A roller support for heavy tube has two upright steel cheeks, 10 mm thick with 90 mm between them, and this part ties them together along their rear sloping edge, which rises at 39° for 568 mm from its lower corner. A 220 mm roller turns near the top, partly in one cheek, whose sloping edge is cut away for it from 450 mm up; at its furthest the roller's centre comes 553 mm up the slope and 52 mm inside the edge. Pushing a tube along loads the cheeks sideways with up to 1 kN, at which the support slides on its rail; hot cutting dross falls on the slope, and 24 parts are needed a year.

The part is a plain tie, so it is a flat rectangle of S235, laser cut and welded between the cheeks. Its width is the 90 mm gap, and its outer face lies flush with their edges, so dross slides off with no ledge to catch on.

The roller decides the length. At its furthest it cuts the inner face of a 6 mm strip at 553 − √(110² − 46²) = 453 mm up the slope. The cut-out in the one cheek begins a little sooner, 447 mm up at that face. I stop at 435 mm, which leaves 18 mm free to the roller and 12 mm of cheek beyond the weld, and still ties three quarters of the other cheek's edge.

The 1 kN side load is small for 6 mm plate with long welds on both sides: it racks the cheeks, and even if this strip alone held them square, the shear across its width would be 1,000 / (90 × 6) = 1.9 MPa. No holes, bends or machining are needed.

The model, in OpenSCAD:

```openscad
// Support back strip, drawn flat and centred on the origin: x runs up the slope from the lower corner at x = -217.5, and z = 0 is the inner face.

$fn = 96;

SUPPORT_W = 110;
SUPPORT_T = 10;
SUPPORT_STRIP_T = 6;
SUPPORT_STRIP_L = [345, 435];

SUPPORT_INSIDE = SUPPORT_W - 2 * SUPPORT_T;
shape = [SUPPORT_STRIP_L[1], SUPPORT_INSIDE];
t = SUPPORT_STRIP_T;

module piece() {
    linear_extrude(height = t)
        square(shape, center = true);
}

piece();
```
